- Carries one motor of a small quadcopter. Four meet at the craft's centre, at right angles to each other.
- Datum: craft centre, x outward along the arm.
- Two flat plates clamp it from above and below, out to x 33.7. M3 screws pass through at x 14.1 and 28.3.
- The motor stands on top at x 80, on four M2 screws on a 12 mm circle, at 45 degrees to the arm. A 3.5 mm screw head at its centre must be reachable from below.
- Peak thrust is 5 N upward at x 80. Motor, propeller and foot weigh about 20 g together.
- It is the first thing to hit concrete, and is sold as a spare, so it must be cheap.
- An antenna runs close by; the arm should not screen it.
- Needed: 6,000 a year.

Phenolic laminate is cheap and transparent to radio, and a router cuts the arm from 4 mm sheet with the fibres along it. Carbon would be several times stiffer, but misses on both cost and radio.

The most stressed section is at the outer clamp screw: 5 N x 51.7 mm on (10 - 3.2) x 4²/6 = 18 mm³ gives 14 MPa, far below the laminate's strength of about 100 MPa. Thickness is there for stiffness. At 4 mm the tip moves about 0.4 mm and the arm rings near 120 Hz, which remains to be tested in flight.

The shank tapers from 10 to 8.6 mm, as the moment falls outward. The head widens to about 14 mm round the motor screws. A 5 mm bore gives a driver access to the motor's centre screw.

The root is mitred at 45 degrees. Neighbouring arms stand 0.28 mm apart there, so all four fit round the centre.

CAD program (build123d, mm):

```python
"""Arm."""

import math
from build123d import *

ARM_T = 4
M2_CLEAR = 2.2
M3_CLEAR = 3.2
STACK_PITCH, ROOT_PITCH = 20, 40  # 20 x 20 M3 board pattern; outer arm screws
REACH = 80
MOTOR_PCD = 12  # four M2 on a 12 mm circle
ARM_BORE = 5
ARM_SHANK = [(2.2, 2, 0.5), (5.2, 5, 1), (31, 5, 20), (40, 4.5, 20), (69.5, 4.3, 14)]  # mitred root
ARM_NECK = [(-5.2, 7.1, 2.3), (-2.3, 6.3, 2), (0, 4.5, 1.1)]
ARM_TIP = [(2.4, 6.6, 2), (5.6, 6.6, 2.3), (14.2, 0, 2.8)]
ARM_EYE = [(7.2, 2.5, 1.1), (11.2, 0, 1.1)]


def both_flanks(half):
    """A closed outline from its half on +y."""
    return [*half, *((c[0], -c[1], *c[2:]) for c in reversed(half) if c[1])]


def outline(corners, grow=0):
    """A face through the corners, each rounded by its radius; grow moves its edges outward."""
    spots = [Vector(c[0], c[1]) for c in corners]
    hand = math.copysign(1, sum(a.cross(b).Z for a, b in zip(spots, spots[1:] + spots[:1])))
    bends = []
    for k, corner in enumerate(corners):
        into, out = (spots[k] - spots[k - 1]).normalized(), (spots[(k + 1) % len(spots)] - spots[k]).normalized()
        turn = math.atan2(into.cross(out).Z, into.dot(out))
        tip = spots[k] + Vector((into + out).Y, -(into + out).X) * (hand * grow / (1 + into.dot(out)))
        radius = max(corner[2] + grow * math.copysign(1, turn * hand), 0) if len(corner) > 2 else 0
        leg = radius * math.tan(abs(turn) / 2)
        crown = tip + (out - into).normalized() * (radius / math.cos(turn / 2) - radius) if leg > 1e-6 else None
        bends.append((tip - into * leg, crown, tip + out * leg, out))
    edges = []
    for (start, crown, end, out), following in zip(bends, bends[1:] + bends[:1]):
        if crown:
            edges.append(Edge.make_three_point_arc(start, crown, end))
        assert (following[0] - end).dot(out) > -1e-6, f"radii overlap at {end}"
        if (following[0] - end).length > 1e-6:
            edges.append(Edge.make_line(end, following[0]))
    face = Face(Wire(edges))
    return face if face.normal_at().Z > 0 else -face


def polar(radius, angle):
    return radius * math.cos(math.radians(angle)), radius * math.sin(math.radians(angle))


MOTOR_HOLES = [polar(MOTOR_PCD / 2, angle) for angle in (45, -45, 135, -135)]
ARM_HOLES = [(pitch / math.sqrt(2), 0) for pitch in (STACK_PITCH, ROOT_PITCH)]
ARM_END = [(REACH + c[0], *c[1:]) for c in ARM_NECK + ARM_TIP]

with BuildPart() as arm:
    extrude(outline(both_flanks(ARM_SHANK + ARM_END)), ARM_T)
    extrude(Pos(REACH, 0) * outline(both_flanks(ARM_EYE)), ARM_T, mode=Mode.SUBTRACT)
    with Locations(*ARM_HOLES):
        Hole(M3_CLEAR / 2)
    with Locations((REACH, 0)):
        Hole(ARM_BORE / 2)
        with Locations(*MOTOR_HOLES):
            Hole(M2_CLEAR / 2)

result = arm.part
```
